A servo motor turns a robot's tool through three spur gears placed evenly round its shaft, and this part joins the two. The gears have 35 teeth of module 1.5, 20°, with a profile shift of −0.3; they are 10 mm wide, run at 45 mm centres, and lie 16.5 to 26.5 mm beyond the motor shaft's end. The shaft has a bore of 16 mm, 22 deep, with a keyway for a 5 mm key and an M5 thread at its floor. Peak torque is 12 N m, at up to 3,800 rpm, in oil. The shop can't grind tooth flanks. 1,000 a year.

The centre distance fixes the teeth: 2 × 45 / 1.5 − 35 = 25. A shift of +0.3 answers the gears' −0.3 and keeps the centres at 45 mm.

At 18.75 mm radius 12 N m is 640 N, or 213 N on each gear if they share evenly. That is light for 16MnCr5, so hobbed and case-hardened flanks will do without grinding; the teeth are cut 0.1 mm thin, for backlash. They are 13 mm wide, 1.5 more than the gears on each side, so the axial position isn't critical.

Behind them the body drops to a 22 mm neck, well under the 34.6 mm root, which lets the hob run out. A 16 mm shank with a keyway fills the motor's bore and rests on its floor; the neck's shoulder stays 1 mm clear of the shaft's end, so only one face locates it. A 5.5 mm hole runs through all 50 mm for the M5 screw.

CAD program (build123d, mm):

```python
"""Wrist pinion. z = 0 is the free end of the teeth, and z runs toward the motor, whose shaft ends at z = 28."""

import math
from collections import namedtuple
from build123d import *

LEAD_IN = 1
G18, G14 = 9.73, 13.16  # pipe threads G1/8 and G1/4
PITCH = {G18: 0.907, G14: 1.337, 3: 0.5, 4: 0.7, 5: 0.8, 6: 1, 8: 1.25, 10: 1.5, 12: 1.75, 16: 2, 20: 2.5, 24: 3}
CLEAR = {3: 3.4, 4: 4.5, 5: 5.5, 6: 6.6, 8: 9, 10: 11, 12: 13.5, 16: 17.5, 24: 28}
Reducer = namedtuple("Reducer", "carrier_d carrier_h case_d case flange_d flange circle bolts bolt pinion gear gear_w seal")
SMALL = Reducer(160, 66, 190, (8, 72), 222, (38, 56), 206, 12, 8, 25, 35, 10, 100)
INPUT_MODULE = 1.5
PINION_SHIFT = 0.3
BACKLASH = 0.1
Motor = namedtuple("Motor", "flange flange_r flange_t half diagonal length cover pilot circle bolt shaft shaft_l shank shank_l key screw gland gland_angle")
LITTLE = Motor(126, 84, 11, 60, 64, 150, 14, 110, 145, 8, 25, 12, 16, 22, 5, 5, 12, 135)
PINION_L = {"waist": 74, "shoulder": 63, "wrist": 50}


def polar(r, angle):
    return Vector(r * math.cos(math.radians(angle)), r * math.sin(math.radians(angle)))


SIDEWAYS = Rot(90, 0, 0)


def outline(corners):
    """A face inside corners (x, y) or (x, y, radius)."""
    points, arcs = [Vector(c[0], c[1]) for c in corners], []
    for k, (corner, p) in enumerate(zip(corners, points)):
        back, ahead = (points[k - 1] - p).normalized(), (points[(k + 1) % len(points)] - p).normalized()
        if len(corner) > 2 and corner[2]:
            half = math.radians(back.get_angle(ahead)) / 2
            leg, rise = corner[2] / math.tan(half), corner[2] / math.sin(half) - corner[2]
            arcs.append((p + back * leg, p + (back + ahead).normalized() * rise, p + ahead * leg))
        else:
            arcs.append((p,))
    return joined(arcs)


def joined(arcs):
    edges = []
    for arc, after in zip(arcs, arcs[1:] + arcs[:1]):
        edges += [Edge.make_three_point_arc(*arc)] if len(arc) == 3 else []
        edges.append(Edge.make_line(arc[-1], after[0]))
    return Face(Wire(edges))


def belt(circles, inset=0):
    """A face inside the tangents round circles (x, y, radius), taken anticlockwise; a negative radius is a hollow corner."""
    return joined(belt_arcs(circles, inset))


def belt_arcs(circles, inset=0):
    discs, normals, arcs = [(Vector(x, y), r - inset) for x, y, r in circles], [], []
    for (a, ra), (b, rb) in zip(discs, discs[1:] + discs[:1]):
        normals.append(math.degrees(math.atan2((b - a).Y, (b - a).X) - math.acos((ra - rb) / (b - a).length)))
    for k, (centre, r) in enumerate(discs):
        sweep = (normals[k] - normals[k - 1]) % 360 - 360 * (r < 0)
        arcs.append([centre + polar(r, normals[k - 1] + sweep * f) for f in (0, 0.5, 1)])
    return arcs


def turned(profile, at=Pos()):
    """A solid of revolution about z from corners (radius, z) or (radius, z, fillet)."""
    return at * Solid.revolve(SIDEWAYS * outline(profile), 360, Axis.Z)


def prism(face, z0, z1, at=Pos()):
    return at * Solid.extrude(Pos(0, 0, z0) * face, (0, 0, z1 - z0))


def gear_outline(module, teeth, shift=0):
    """Involute teeth of 20 degrees, the first on +x."""
    pitch, pressure = module * teeth / 2, math.radians(20)
    base, tip, root = pitch * math.cos(pressure), pitch + module * (1 + shift), pitch - module * (1.25 - shift)
    thick = (module * (math.pi / 2 + 2 * shift * math.tan(pressure)) - BACKLASH) / (2 * pitch)
    involute = lambda a: math.tan(a) - a
    half = lambda r: math.degrees(thick + involute(pressure) - involute(math.acos(min(base / r, 1))))
    flank, edges = [root + (tip - root) * k / 5 for k in range(6)], []
    for middle in (360 * k / teeth for k in range(teeth)):
        up, down = ([polar(r, middle + s * half(r)) for r in flank[::-s]] for s in (-1, 1))
        edges += [Edge.make_spline(up), Edge.make_three_point_arc(up[-1], polar(tip, middle), down[0]), Edge.make_spline(down),
                  Edge.make_line(down[-1], polar(root, middle + 360 / teeth - half(root)))]
    return Face(Wire(edges))


Holes = namedtuple("Holes", "kind d depth places through head", defaults=(False, None))


def drilled(d, depth, places, head=None, through=True):
    """head: the diameter and depth of a counterbore."""
    return Holes("drill", d, depth, places, through, head)


def pilot_depth(holes):
    return holes.depth + (3 * PITCH[holes.d] if holes.kind == "tap" else 2 * (holes.kind == "ream"))


def cutters(table):
    """What the features of a table take away."""
    out = []
    for h in table.values():
        r = h.d / 2
        side = [(r + LEAD_IN, 0), (r, -LEAD_IN)] if h.kind == "bore" else [(r, 0)]
        if h.head:
            side = [(h.head[0] / 2, 0), (h.head[0] / 2, -h.head[1]), (r, -h.head[1])]
        floor = [(r, -h.depth), (0, -h.depth)]
        if h.kind in ("tap", "ream", "drill") and not h.through:
            core, deep = r - {"tap": PITCH.get(h.d, 0) / 2, "ream": 0.1, "drill": 0}[h.kind], pilot_depth(h)
            floor = [(r, -h.depth), *[(core, -h.depth), (core, -deep)] * (core < r), (0, -deep - core * math.tan(math.radians(20)))]
        tool = turned([(0, 0), *side, *floor])
        out += [p * tool for p in h.places]
    return out


Round = namedtuple("Round", "start outside inside grooves threads holes edge root", defaults=((), (), (), {}, LEAD_IN, 0))


def stepped(start, steps, edge, side=1, root=0):
    """Corners (radius, z) of a stepped outside (side 1) or inside (side -1), with a chamfer on each edge that stands out, and root left in each corner."""
    points, far = [], -side * 1000
    for (before, z0), (d, z1), (after, _) in zip([(far, start), *steps], steps, [*steps[1:], (far, 0)]):
        first, last = (edge * (side * (d - other) > 2 * edge) - root * (side * (d - other) < 0) for other in (before, after))
        points += [(d / 2 - side * first, z0), (d / 2, z0 + abs(first)), (d / 2, z1 - abs(last)), (d / 2 - side * last, z1)]
    return list(dict.fromkeys(points))


def turned_piece(piece, *features):
    inside = stepped(piece.start, piece.inside, piece.edge, -1, piece.root) if piece.inside else [(0, piece.start), (0, piece.outside[-1][1])]
    with BuildPart() as part:
        with BuildSketch(Plane.XZ):
            Polygon(*stepped(piece.start, piece.outside, piece.edge), *inside[::-1], align=None)
            for d, z0, z1 in piece.grooves:
                inner = bool(piece.inside) and d < piece.inside[-1][0] + 8
                with Locations((0 if inner else d / 2, z0)):
                    Rectangle(d / 2, z1 - z0, align=Align.MIN, mode=Mode.SUBTRACT)
        revolve(axis=Axis.Z)
        for cut in (*features, *[cutters(piece.holes)] * bool(piece.holes)):
            add(cut, mode=Mode.SUBTRACT)
    return part.part


Pinion = namedtuple("Pinion", "motor length module teeth shift width neck")
WRIST_PINION = Pinion(LITTLE, PINION_L["wrist"], INPUT_MODULE, SMALL.pinion, PINION_SHIFT, SMALL.gear_w + 3, 22)


def pinion_blank(p):
    steps = [(p.module * (p.teeth + 2 + 2 * p.shift), p.width), (p.neck, p.length - p.motor.shank_l - 1), (p.motor.shank, p.length)]
    return Round(0, steps, holes={"screw hole": drilled(CLEAR[p.motor.screw], p.length, [Pos(0, 0, p.length)])}, edge=0.5)


def key_seat(p):
    """The floor of the keyway, to DIN 6885."""
    return Pos(p.motor.shank / 2 - p.motor.key / 2 - 0.5, 0, p.length - p.motor.shank_l / 2) * Rot(0, 90, 0)


def key_outline(motor):
    reach = (motor.shank_l - 8 - motor.key) / 2
    return belt([(-reach, 0, motor.key / 2), (reach, 0, motor.key / 2)])


def toothed(blank, module, teeth, shift, width):
    with BuildPart() as gear:
        add(blank)
        with BuildSketch():
            Circle(module * teeth)
            add(gear_outline(module, teeth, shift), mode=Mode.SUBTRACT)
        extrude(amount=width, mode=Mode.SUBTRACT)
    return gear.part


p = WRIST_PINION

result = toothed(turned_piece(pinion_blank(p), prism(key_outline(p.motor), 0, p.motor.key, key_seat(p))), p.module, p.teeth, p.shift, p.width)
```
